- Leads the hoisting cord into the steel cap of a toy crane's claw, so that the cord never rubs on steel.
- The cap's top is 4 mm thick and has a bore of 5 mm. Under it is a room 6.5 mm across.
- The cord is 1.5 mm thick. It ends in a knot of about 4.5 mm under the bush, and the knot carries the claw.
- Above the cap, a coil spring with an inside diameter of 5 mm stands round the cord and has to be held at its foot.
- Pull: 9 N in play, 68 N if the winch stalls. The claw swings, so the cord leans to all sides.
- It must not come loose when the cord goes slack.
- 400 a year.

The cord would fray on a steel edge, so the bush is acetal, which is smooth and needs no oil. It is a small round piece, turned from rod.

Its bore of 2 mm lets the 1.5 mm cord through and stops the knot. Both mouths are chamfered by 0.3 mm, because the cord leans against them whenever the claw swings.

The bush goes in from below. A head 6.3 mm across and 2 mm thick bears under the cap, so the pull seats it more firmly. At 68 N the ring that bears, about 11 mm², sees 6 MPa, a tenth of what acetal stands. The body is 5.08 mm across, a light press in the 5 mm bore, which keeps the bush in place when the cord is slack.

The body is 10 mm long. Four lie in the cap, and the other six stand above it as a spigot that grips the spring's lowest coils.

The model, in FreeCAD:

```python
"""Cord bush."""

import FreeCAD as App
import Part
from FreeCAD import Vector

EASE = 0.3                                  # chamfer of turned edges
KNOT_HOLE = 2
KNOT_ROOM = 6.5
CORD_BUSH = 5
CAP_FLOOR = 4


def turned(profile):
    """Revolves a profile of (radius, z) about the z axis."""
    points = [Vector(r, 0, z) for r, z in profile]
    face = Part.Face(Part.makePolygon(points + points[:1]))
    return face.revolve(Vector(0, 0, 0), Vector(0, 0, 1), 360)


# The shoulder under the cap is narrower, so the head's upper rim stays square.
CORD_BUSH_PROFILE = [
    (KNOT_HOLE / 2, -6 + EASE),
    (KNOT_HOLE / 2 + EASE, -6),
    (KNOT_ROOM / 2 - 0.1 - EASE, -6),
    (KNOT_ROOM / 2 - 0.1, -6 + EASE),
    (KNOT_ROOM / 2 - 0.1, -CAP_FLOOR),
    (CORD_BUSH / 2 + 0.04, -CAP_FLOOR),
    (CORD_BUSH / 2 + 0.04, 6 - EASE),
    (CORD_BUSH / 2 + 0.04 - EASE, 6),
    (KNOT_HOLE / 2 + EASE, 6),
    (KNOT_HOLE / 2, 6 - EASE),
]

piece = turned(CORD_BUSH_PROFILE)

result = piece
Part.show(result)
```
